- Holds six 15 mm balls that lock a tool to a robot's wrist. Datum: front face of the body, and the axis.
- Balls: centres 12 mm in front, every 60° from 0°, moving from R43.1 to R48.3. Inner end flush; they must not fall out. Up to 7.7 kN on one.
- Piston: 83 mm rod slides through; its 106 mm head stops 26 mm behind the datum. Air at 10 bar between them.
- Body: recess 160.4 x 15 deep, then bore 108 H7; air enters that bore 25 mm deep. Four M6 threads on R62.5 from 16.5°, 10 mm dowel at R62.5, 0°.
- Six M10 wrist screws, R62.5 from 30°, heads below the tool's face.
- Tool: rests on a face out to R75, clear of the body. Guide pins centre it before it comes within 26 mm.
- Four 16 mm dampers, R67 from 45°; places for four later air seals.
- 400 a year.

Balls and tool need a hard surface, while the screws and the boss need a tough core. That points to 16MnCr5, turned, case-hardened on boss and bearing face, and ground.

The boss is 24 mm high and widens by 3.5° a side from 101 mm at its tip, so the tool slides on freely. Each ball bore is 15.25 mm and narrows to about 14.1 mm at the surface; the ball goes in from inside and cannot leave outwards.

The bearing face is 150 mm across and stands 0.5 mm above the body. M10 heads seat 10 mm below the datum, so they end 0.5 mm under that face.

The neck, 107.96 mm in a 108 mm bore, does the centring. The dowel's slot is therefore longer radially, 10.7 by 10.15 mm, and only stops rotation. Grooves 2.6 mm deep squeeze 3 mm O-rings by 12 to 13% at rod and neck. Four stepped holes wait for the later seals.

The model, in CadQuery:

```python
"""Ball holder."""

from math import cos, radians, sin, tan
import cadquery as cq

NECK_D = 108
BOLT_R = 62.5
BOLT_START = 30
BOLT_HOLE = 11
BOLT_BORE = 17
BOLT_AT = 10
DOWEL_SLOT_W = 10.15
DOWEL_SLOT_L = 10.7
FLANGE_D, PAD_D, PAD_H = 160, 150, 0.5
FLANGE_T = 15
BOSS_D, BOSS_H, BOSS_TAPER, BOSS_CHAMFER, BOSS_R = 101, 24, 3.5, 1.5, 2
BORE_D, LEAD, ROOT_R = 83, 0.8, 0.7  # chamfers that go in first, radii at shoulders
NECK_AT, STOP_D, STOP_AT, NECK_PLAY = 23.5, 90, 26, 0.04
SCREW_START, SCREW_HOLE, SCREW_BORE, SCREW_AT = 16.5, 6.6, 10.5, 6
SEAT_R, SEAT_D, SEAT_DEPTH = 67, 15.5, 6.5  # for the dampers, and four more that stay empty
SPARE_ANGLES, SPARE_STEP, SPARE_D = (60, 120, 240, 300), 1.5, 13  # for air seals of other versions, with no duct behind
BALLS, BALL_D, BALL_Z, BALL_BORE, LIP_ANGLE, BALL_FLOAT = 6, 15, 12, 15.25, 14, 0.3
GLAND_W = 4
GLAND_H = 2.6
GLAND_R = 0.6
ROD_RING_AT = 11
NECK_RING_AT = 19
CAM_Z = 21
LAND_R = 39.8
LAND_END = 6.1
LOCK_ANGLE = 14
BOSS_FOOT_D = BOSS_D + 2 * (BOSS_H - PAD_H) * tan(radians(BOSS_TAPER))
BALL_R = LAND_R + BALL_D / 2 / cos(radians(LOCK_ANGLE)) + (CAM_Z - BALL_Z - LAND_END) * tan(radians(LOCK_ANGLE))
LIP_R = BALL_R + BALL_FLOAT + (BALL_D / cos(radians(LIP_ANGLE)) - BALL_BORE) / 2 / tan(radians(LIP_ANGLE))


def polar(r, angles):
    return [(r * cos(radians(a)), r * sin(radians(a))) for a in angles]


BALL_ANGLES = range(0, 360, 360 // BALLS)
BOLTS = polar(BOLT_R, range(BOLT_START, 360, 60))
SCREWS = polar(BOLT_R, [SCREW_START + a for a in range(0, 360, 90)])
DAMPERS = polar(SEAT_R, range(45, 360, 90))
SPARES = polar(SEAT_R, SPARE_ANGLES)
DOWEL_XY = (BOLT_R, 0)


def near(x, z):
    """The corner of a half section at this point."""
    return cq.selectors.NearestToPointSelector((x, z, 0))


def gland(root, z, width, out=1, corner=0):
    """A groove in a half section, open from its root outward (1) or inward (-1)."""
    groove = cq.Sketch().push([(root + out * width, z)]).rect(2 * width, width).reset()
    if corner:
        groove = groove.vertices().fillet(corner).reset()
    return groove


bore, neck = BORE_D / 2, (NECK_D - NECK_PLAY) / 2
section = (
    cq.Sketch()
    .polygon([
        (bore, -STOP_AT), (STOP_D / 2, -STOP_AT), (STOP_D / 2, -NECK_AT), (neck, -NECK_AT), (neck, -FLANGE_T),
        (FLANGE_D / 2, -FLANGE_T), (FLANGE_D / 2, 0), (PAD_D / 2 + PAD_H, 0), (PAD_D / 2, PAD_H),
        (BOSS_FOOT_D / 2, PAD_H), (BOSS_D / 2, BOSS_H), (bore, BOSS_H), (bore, -STOP_AT),
    ])
    .reset().vertices(near(BOSS_FOOT_D / 2, PAD_H)).fillet(BOSS_R)
    .reset().vertices(near(BOSS_D / 2, BOSS_H)).chamfer(BOSS_CHAMFER)
)
for corner in (neck, -FLANGE_T), (STOP_D / 2, -NECK_AT):
    section = section.reset().vertices(near(*corner)).fillet(ROOT_R)
for corner in (bore, -STOP_AT), (neck, -NECK_AT), (FLANGE_D / 2, -FLANGE_T):
    section = section.reset().vertices(near(*corner)).chamfer(LEAD)
section = section.reset()


def turned(sketch):
    """A half section revolved about the axis, starting between two ball bores."""
    plane = cq.Workplane("XZ").transformed(rotate=(0, 180 / BALLS, 0))
    return plane.placeSketch(sketch).revolve(360, (0, 0, 0), (0, 1, 0))


holder = (
    turned(section)
    .cut(turned(gland(bore + GLAND_H, -ROD_RING_AT, GLAND_W, -1, GLAND_R)))
    .cut(turned(gland(NECK_D / 2 - GLAND_H, -NECK_RING_AT, GLAND_W, 1, GLAND_R)))
)

pad = cq.Workplane("XY", origin=(0, 0, PAD_H))
holder = (
    holder.copyWorkplane(pad)
    .pushPoints(BOLTS).cboreHole(BOLT_HOLE, BOLT_BORE, PAD_H + BOLT_AT)
    .pushPoints(SCREWS).cboreHole(SCREW_HOLE, SCREW_BORE, PAD_H + SCREW_AT)
    .pushPoints([DOWEL_XY]).slot2D(DOWEL_SLOT_L, DOWEL_SLOT_W).cutBlind(-PAD_H - FLANGE_T)
    .pushPoints(DAMPERS).hole(SEAT_D, SEAT_DEPTH)
    .pushPoints(SPARES).cboreHole(SPARE_D, SEAT_D, SPARE_STEP)
)

# each ball's bore narrows to a lip that keeps the ball in
lip = BALL_D / 3
ball_bore = (
    cq.Workplane("XZ")
    .polyline([
        (LIP_R - BALL_D, BALL_Z),
        (LIP_R - BALL_D, BALL_Z + BALL_BORE / 2),
        (LIP_R, BALL_Z + BALL_BORE / 2),
        (LIP_R + lip, BALL_Z + BALL_BORE / 2 - lip * tan(radians(LIP_ANGLE))),
        (LIP_R + lip, BALL_Z),
    ])
    .close()
    .revolve(360, (0, BALL_Z, 0), (1, BALL_Z, 0))
)
for angle in BALL_ANGLES:
    holder = holder.cut(ball_bore.rotate((0, 0, 0), (0, 0, 1), angle))

result = holder
```
